On each side of a robotic mower, a drive wheel's shaft needs a support that keeps the wheel's load off the gearbox. All distances run outward from the gearbox's front face: its flange is 62 mm square with four screws of 4.2 mm on a 50 mm square, and a spigot 28 mm across stands 2 mm proud. The shaft carries two 6001 bearings (12 × 28 × 8 mm) at 9.2 to 17.2 mm and 23.2 to 31.2 mm, and a 16 × 28 × 5 mm lip seal belongs at 31.5 to 36.5 mm. The turning wheel hub begins at 37.2 mm. A kerb knock puts 120 N across the shaft at 43 mm, among wet grass and grit; 40,000 are needed a year.

The outer bearing takes 120 × 30 / 14 = 257 N and the inner one 137 N, so the seats must be stiff and in line. Glass-filled PA6 gives the stiffness, and moulding suits 40,000 a year. A moulded bore isn't round enough for a bearing, so the seats are cored small and milled to 27.95 mm, a light press on the 28 mm rings.

Between the seats a ledge 6 mm long narrows to 25.4 mm and gives each outer ring a 1.3 mm shoulder. The outer bore runs straight on to take the seal. The inner mouth opens to about 28.2 mm and centres the part on the gearbox's spigot.

The tube is 34.4 mm across at its root. At the flange the knock bends it with 120 × 39 = 4.7 N m, about 2 MPa. Four gussets tie it to the 4 mm flange. The end at 36.5 mm clears the hub by 0.7 mm.

The part in build123d (millimetres):

```python
"""Bearing housing. Centred on the gearbox's spigot; seats for two 6001 bearings and the lip seal."""

from math import cos, radians, tan
from build123d import *

DRAFT = 1.0
LEAST_DRAFT = 0.6
LEAD = 0.6
BIG_CLEAR = 4.6
SIDES = (1, -1)  # signs of the flange screws' places, in x and in y
WHEEL_Y = 144
HUB_END = 8
SEAT_Y = 110
GASKET_FITTED = 0.8
FLANGE_W = 62
FLANGE_T = 4
FLANGE_HOLES = 50
BEARING_D = 28
BEARING_W = 8
SPACER_L = 6
SEAL_W = 5
FLANGE_Y = SEAT_Y + GASKET_FITTED
HOUSING_Y = FLANGE_Y + FLANGE_T
HUB_Y = WHEEL_Y + HUB_END
BEARING_Y = (HUB_Y - 2 * (SPACER_L + BEARING_W), HUB_Y - SPACER_L - BEARING_W)
BEARING_SEAT, SEAT_L, SEAL_GAP = BEARING_D - 0.05, BEARING_W - 1.5, 0.3
HOUSING_L, HOUSING_SHOULDER = BEARING_Y[1] + BEARING_W + SEAL_GAP + SEAL_W - HOUSING_Y, BEARING_Y[0] + BEARING_W - HOUSING_Y
SEAT_SCREWS = [(a * FLANGE_HOLES / 2, b * FLANGE_HOLES / 2) for a in SIDES for b in SIDES]


def slope(height, angle=DRAFT):
    return abs(height) * tan(radians(angle))


def oblong(x0, x1, y0, y1, r=0):
    return [(x0, y0, r), (x1, y0, r), (x1, y1, r), (x0, y1, r)]


def centred(length, width, r=0, x=0, y=0):
    return oblong(x - length / 2, x + length / 2, y - width / 2, y + width / 2, r)


def outline(corners, z=0, grow=0, plane=Plane.XY):
    """A sketch through corners (x, y, radius), z above its plane and grown all round by grow."""
    points = [Vector(c[0], c[1], z) for c in corners]
    hand = 1 if sum(a.cross(b).Z for a, b in zip(points, points[1:] + points[:1])) > 0 else -1
    bends = []
    for k, corner in enumerate(corners):
        into, out = (points[k] - points[k - 1]).normalized(), (points[(k + 1) % len(points)] - points[k]).normalized()
        tip = points[k] + (into + out).cross(Vector(0, 0, hand)) * (grow / (1 + into.dot(out)))
        if len(corner) < 3 or not corner[2]:
            bends.append([tip])
            continue
        r = max(corner[2] + (grow if into.cross(out).Z * hand > 0 else -grow), 0.4)
        half = radians(into.get_angle(out)) / 2
        bends.append([tip - into * r * tan(half), tip + (out - into).normalized() * (r / cos(half) - r), tip + out * r * tan(half)])
    edges = []
    for bend, after in zip(bends, bends[1:] + bends[:1]):
        if len(bend) > 1:
            edges.append(Edge.make_three_point_arc(*bend))
        edges.append(Edge.make_line(bend[-1], after[0]))
    return Face(Wire(edges)).transform_shape(plane.reverse_transform)


def walls(corners, z0, z1, grow=0, draft=DRAFT, plane=Plane.XY):
    """The two sketches of a drafted prism: at its size at z0, and narrowing toward z1."""
    return [outline(corners, z0, grow, plane), outline(corners, z1, grow - slope(z1 - z0, draft), plane)]


def section(*points):
    """Half a section through the z axis, from (radius, z) or (radius, z, corner radius)."""
    return outline(points, plane=Plane.XZ)


class Peg(BasePartObject):
    """A round boss or core pin along z: d across at z0, narrowing toward z1."""

    def __init__(self, d, z0, z1, draft=LEAST_DRAFT, mode=Mode.ADD):
        base = Plane((0, 0, z0), x_dir=(1, 0, 0), z_dir=(0, 0, z1 - z0))
        height = abs(z1 - z0)
        solid = Solid.make_cone(d / 2, d / 2 - slope(height, draft), height, base) if draft else Solid.make_cylinder(d / 2, height, base)
        super().__init__(solid, mode=mode)


class Bore(BasePartObject):
    """A cored hole along z from its mouth at z0 to z1, with a lead-in."""

    def __init__(self, d, z0, z1, draft=LEAST_DRAFT, lead=LEAD, mode=Mode.SUBTRACT):
        way, r = (1 if z1 > z0 else -1), d / 2
        cut = section((0, z0), (r + lead, z0), (r, z0 + way * lead), (r - slope(z1 - z0, draft), z1), (0, z1))
        super().__init__(Solid.revolve(cut, 360, Axis.Z), mode=mode)


with BuildPart() as housing:
    loft(walls(centred(FLANGE_W, FLANGE_W, 6), 0, FLANGE_T), ruled=True)
    Peg(BEARING_D + 6.4, 0, HOUSING_L)
    gusset = loft([outline(oblong(15, FLANGE_W / 2 - 1, -1.3, 1.3), FLANGE_T), outline(oblong(15, 17.5, -1, 1), HOUSING_L - 12)], ruled=True, mode=Mode.PRIVATE)
    with PolarLocations(0, 4):
        add(gusset)
    seat = HOUSING_SHOULDER - SEAT_L
    Bore(BEARING_SEAT + 2 * slope(seat, LEAST_DRAFT), 0, seat, lead=0.5)
    Peg(BEARING_SEAT, seat, HOUSING_SHOULDER, 0, Mode.SUBTRACT)
    Bore(BEARING_SEAT, HOUSING_L, HOUSING_SHOULDER + SPACER_L, 0, 0.5)
    for floor in (HOUSING_SHOULDER, HOUSING_SHOULDER + SPACER_L):
        Peg(BEARING_D - 2.6, floor, HOUSING_SHOULDER + SPACER_L / 2, DRAFT, Mode.SUBTRACT)
    with Locations(*SEAT_SCREWS):
        Hole(BIG_CLEAR / 2)

result = housing.part
```
